A mower's frame is welded from 50 × 50 mm steel tube with 2.5 mm walls. In ten places an M8 bolt passes right through a tube and clamps a bracket or the fuel tank to it. Something has to support the tube there.

- Bolt: M8, class 8.8, tightened to about 17 kN; it must pass freely.
- The clamped parts lie flat on the tube's outer faces, so nothing may stand proud.
- Eight of the bolts sit in pairs, 24 mm apart and 12 mm either side of the tube's middle. Leave sound wall between them.
- The holes in the tube can be drilled to suit.
- Outdoor use.
- 3,000 a year.

Tightened across an empty tube, the bolt would pull the 2.5 mm walls together and lose its tension. A spacer from face to face carries the clamp load instead, so the length is the tube's own 50 mm.

The bore is 9 mm, the normal clearance for M8. With an outside of 14 mm the ring has 90 mm² of steel, and 17 kN gives 188 MPa, below the 235 MPa at which S235 yields. A 13 mm outside would leave 69 mm² and 246 MPa, which is too much. In the pairs, 14 mm leaves 10 mm between neighbours for the weld.

It is mild steel tube sawn to length, with no other feature. It is welded into holes through both walls and dressed flush, so the bracket seats on flat metal.

CAD program (CadQuery, mm):

```python
"""Small crush sleeve."""

import cadquery as cq

CLEAR = {3: 3.4, 4: 4.5, 6: 6.6, 8: 9, 10: 11, 12: 13.5}  # clearance holes by thread
TUBE = 50
CRUSH_D = {8: 14, 10: 16}  # sleeves where bolts pass through the tubes

bore = CLEAR[8]
outside = CRUSH_D[8]
length = TUBE

result = cq.Workplane("XY").circle(outside / 2).circle(bore / 2).extrude(length)
```
